A drone's folding arms click into place, open and folded, by a sprung plunger that slides in the arm toward the hinge axis. All four arms use the same plunger, so 400,000 are needed a year.

Distances are from the hinge axis along the plunger.

- It bears on an ABS post of 7.4 mm diameter with notches 0.7 mm deep and 0.7 mm wide at the floor, whose flanks stand 60° either side of the notch's middle. At rest the notch's middle is 4° off the plunger's line.
- The arm guides it sideways in a slot 2.8 mm wide that ends at 10 mm, and then up and down in a space 3.4 mm high and at least 6 mm wide.
- The spring is 3.2 mm outside and 2.2 mm inside. It runs from 14.4 to 27.4 mm at rest, against a wall, and pushes 8 N, rising 2 N per mm.
- Travel: 0.4 mm inward, 1.1 mm outward, both ended by the plunger itself.
- No grease.

Sliding dry on ABS under 8 to 10 N decides the material: acetal, injection moulded and parted at its axis.

The nose has a 1 mm radius centred 4.13 mm from the axis. There it touches one flank of the notch and not its floor, so the spring keeps turning the arm toward its stop. Riding out onto the post's rim takes under 0.6 mm, well within the travel.

The neck is 2.6 mm wide, leaving 0.2 mm in the slot. Behind it the body widens to 5 mm and is 3.2 mm high, leaving 0.2 mm in its space. Its shoulder stands at 10.4 mm, so it meets the end of the slot after 0.4 mm and keeps the plunger in when the post is absent.

A 1.9 mm pin runs through the spring and stops it buckling. The pin ends at 26.3 mm, so it meets the wall after 1.1 mm, before the spring is crushed.

The model, in OpenSCAD:

```openscad
// Detent plunger. Along +x from the pivot; its tail pin guides the spring and ends the travel.

$fn = 96;

HUB_BORE = 7.6;
RUN = 0.2;
POST_D = HUB_BORE - RUN;
NOTCH_DEPTH = 0.9;
PAST_STOP = 4;
NOTCH_FLANK = 60;
NOSE_R = 1;
PLUNGER_NECK = 2.6;
PLUNGER_BODY = [4, 5];
PLUNGER_PIN = 1.9;
PLUNGER_TRAVEL = [-0.4, 1.1];
DETENT_SPRING_OUTER = 3.2;
DETENT_SPRING_FITTED_LENGTH = 13;  // 8 N fitted
NECK_SOLID = 10;
NOSE_AT = (NOSE_R + (POST_D / 2 - NOTCH_DEPTH) * sin(NOTCH_FLANK)) / sin(NOTCH_FLANK - PAST_STOP);
SPRING_FROM = NECK_SOLID - PLUNGER_TRAVEL[0] + PLUNGER_BODY[0];
SPRING_SEAT = SPRING_FROM + DETENT_SPRING_FITTED_LENGTH;

shoulder = SPRING_FROM - PLUNGER_BODY[0];
half = PLUNGER_NECK / 2;
high = DETENT_SPRING_OUTER;
tip = SPRING_SEAT - PLUNGER_TRAVEL[1];
eps = 0.01;

// A round feature along +x, revolved through steps [diameter, height].
module round_off(steps) {
    rotate([0, 90, 0])
        rotate_extrude()
            polygon([
                [0, steps[0][1]],
                for (s = steps) [s[0] / 2, s[1]],
                [0, steps[len(steps) - 1][1]]
            ]);
}

module profile() {
    translate([NOSE_AT, 0])
        circle(NOSE_R);
    polygon([
        [NOSE_AT - NOSE_R / 2, -0.86 * NOSE_R],
        [NOSE_AT + 0.3, -half],
        [shoulder + eps, -half],
        [shoulder + eps, half],
        [NOSE_AT + 0.3, half],
        [NOSE_AT - NOSE_R / 2, 0.86 * NOSE_R]
    ]);
    translate([shoulder, -PLUNGER_BODY[1] / 2])
        square(PLUNGER_BODY);
}

module plunger() {
    linear_extrude(height = high, center = true)
        profile();
    round_off([
        [PLUNGER_PIN, SPRING_FROM - eps],
        [PLUNGER_PIN, tip - 0.3],
        [PLUNGER_PIN - 0.6, tip]
    ]);
}

plunger();
```
